A turntable's position is read by slotted optical sensors that straddle the edge of a thin disc. Each sensor needs a support on the machine's base plate.

Datum: the base plate's top is z = 0, and the sensor's mounting face is the upright plane x = 0. The sensor points toward -x.

- Sensor: centred at z = 53.5 mm, with two 3.2 mm holes 19 mm apart, one above the other. Its base is 26 mm long and 7 mm wide, and it weighs 2 g.
- Base plate: two M4 threads at x = 16 mm, y = ±5.5 mm, for button-head screws 7.6 mm across.
- The -x side must stay free for the disc.
- The sensor is fitted and changed from the -x side, with no access for a spanner behind.
- Dry, indoors, no load beyond the sensor and its lead.
- 1,000 a year.

The load is negligible, so the bracket only has to put the sensor at the right height and stay there. A single bend does that: a foot on the base plate and an upright. Laser cutting and bending 2 mm galvanised steel needs no special tool at 1,000 a year.

The foot runs away from the disc, which leaves the sensor's side clear. It is 24 mm long, and the strip is 22 mm wide. The two M4 heads span 18.6 mm, so 1.7 mm remains beside each.

The upright ends at 68 mm, just above the sensor's base at 66.5 mm. Its two 4.2 mm holes, at 44 and 63 mm, take self-clinching M3 nuts pressed in from behind, so the sensor's screws need no spanner. The bend has an inside radius of 2 mm, equal to the sheet's thickness.

CAD program (FreeCAD, mm):

```python
"""Sensor bracket."""

import math
import FreeCAD as App
import Part
from FreeCAD import Vector

SKIN = 4  # the machine's plastic floor, under the base plate
FOOT_H = 20
FLOOR_Z = FOOT_H + SKIN
CHASSIS_T = 10
BED_Z = FLOOR_Z + CHASSIS_T
SHEET_T, BRACKET_W = 2, 22  # steel brackets
PULLEY_Z = 88
CHECK_T = 1
SENSOR_HOLES = 19
CLEAR = {2.5: 2.9, 3: 3.4, 4: 4.5, 5: 5.5, 6: 6.6}
CLINCH = {3: 4.2, 4: 5.4}  # holes for self-clinching nuts


def fold(length, height, t, width):
    """An L of sheet of thickness t, with inside radius t, centred on the XZ plane."""
    y = -width / 2
    c = 2 * t  # centre of the bend, in x and z
    s = math.sqrt(0.5)

    def p(x, z):
        return Vector(x, y, z)

    outer = Part.Arc(p(0, c), p(c - 2 * t * s, c - 2 * t * s), p(c, 0))
    inner = Part.Arc(p(c, t), p(c - t * s, c - t * s), p(t, c))
    section = Part.Wire([
        outer.toShape(),
        Part.makeLine(p(c, 0), p(length, 0)),
        Part.makeLine(p(length, 0), p(length, t)),
        Part.makeLine(p(length, t), p(c, t)),
        inner.toShape(),
        Part.makeLine(p(t, c), p(t, height)),
        Part.makeLine(p(t, height), p(0, height)),
        Part.makeLine(p(0, height), p(0, c)),
    ])
    return Part.Face(section).extrude(Vector(0, width, 0))


CHECK_H = PULLEY_Z - CHECK_T / 2 - BED_Z
SENSOR_FOOT = [(16, y) for y in (-5.5, 5.5)]
feet = SENSOR_FOOT
nuts = [CHECK_H + s * SENSOR_HOLES / 2 for s in (-1, 1)]
m = 3

bracket = fold(24, CHECK_H + 14.5, SHEET_T, BRACKET_W)
holes = [Part.makeCylinder(CLEAR[4] / 2, SHEET_T, Vector(x, y, 0)) for x, y in feet]
holes += [
    Part.makeCylinder(CLINCH[m] / 2, 2 * SHEET_T, Vector(SHEET_T, 0, z), Vector(-1, 0, 0))
    for z in nuts
]

result = bracket.cut(holes)
Part.show(result)
```
